Steel rollers, 32 mm across and 14 mm wide, carry a curved aluminium arm that slides through its guide on a medical X-ray stand, and this part gives them a surface to run on. Radii and angles are from the arc's centre. Its seat in the arm faces outward at radius 954 mm, is 18.5 mm wide behind a 1.5 mm lip, and runs from −76.2° to 68°; the lip ends at −72°. The rollers' running line is at radius 957 mm, adjustable by 0.5 mm. M5 screws cross the seat at −75.0° and 67.5°, beyond the rollers' travel. One roller presses with up to 3.3 kN, by estimate, and disinfectant gets in. Yearly need: 300.

Contact pressure decides the material. With 3.3 kN on about 13 mm of line, a 32 mm roller presses on steel with some 750 MPa. Running straight on the aluminium arm it would still reach about 550 MPa, and roll a dent into it. Hard 301 stainless strip takes the load and needs no coating against disinfectant.

The strip is 3 mm thick, which fills the step from seat to running line, and 18 mm wide, so it slides in behind the lip with 0.5 mm of play. The lip holds it sideways along all but its last 3.6°, and its own curve keeps it down on the seat. Screws are therefore needed only at the ends, through two 5.5 mm holes, and no hole or joint lies in the rollers' path.

One piece of about 2,395 mm covers −75.6° to 68°, just short of the seat's end. It is laser-cut flat with its holes and then rolled to radius. Sprung in flat, it would lift off the seat, which the lip beside it can't prevent, and drag along the groove's far wall, at radius 994 mm, all the way in.

CAD program (FreeCAD, mm):

```python
"""Inner track."""

import math
import FreeCAD as App
import Part
from FreeCAD import Vector

HEADWARD = 55
FOOTWARD = 45
C_ARC = (-72, 68)
CLEARANCE = {3: 3.4, 4: 4.5, 5: 5.5, 6: 6.6, 8: 9, 10: 11, 12: 13.5, 16: 17.5}
BUFFER = (20, 15)
CHEEK_ARC = (-25.5, 8)
GROOVE_R = (954, 994)
TRACK_T = 3
TRACK_W = 18
WIPER = (30, 24)
FINGER_GAP = 25
BUFFER_R = sum(GROOVE_R) / 2  # middle of the groove, where the arm's stop pins stand; at the ends of its travel they are still a finger's gap short of the wipers at the guide's mouths
GROOVE_BUFFERS = [end + s * (travel + math.degrees((WIPER[1] + FINGER_GAP + BUFFER[0] / 2) / BUFFER_R)) for end, s, travel in ((CHEEK_ARC[1], 1, HEADWARD), (CHEEK_ARC[0], -1, FOOTWARD))]
KEEPER_ANGLES = (GROOVE_BUFFERS[0] + 1, GROOVE_BUFFERS[1] - 1)
GROOVE_END = -76.2
X = Vector(1, 0, 0)


def polar(radius, angle):
    return radius * math.cos(math.radians(angle)), radius * math.sin(math.radians(angle))


def on_c(x, radius, angle):
    """A place on the arm, by its radius and angle from the arc's centre."""
    return Vector(x, *polar(radius, angle))


def rod(at, along, d, length):
    return Part.makeCylinder(d / 2, length, at, along)


def swept(xs, radii, arc):
    """An (x, radius) section carried along the arc."""
    corners = [on_c(x, r, arc[0]) for x, r in ((xs[0], radii[0]), (xs[1], radii[0]), (xs[1], radii[1]), (xs[0], radii[1]))]
    section = Part.Face(Part.makePolygon(corners + corners[:1]))
    return section.revolve(Vector(0, 0, 0), X, arc[1] - arc[0])


TRACK_R = GROOVE_R[0]
TRACK_ARC = (GROOVE_END + 0.6, C_ARC[1])

track = swept((-TRACK_W / 2, TRACK_W / 2), (TRACK_R, TRACK_R + TRACK_T), TRACK_ARC)
for a in KEEPER_ANGLES:
    track = track.cut(rod(on_c(0, TRACK_R - 1, a), on_c(0, 1, a), CLEARANCE[5], TRACK_T + 2))

result = track
Part.show(result)
```
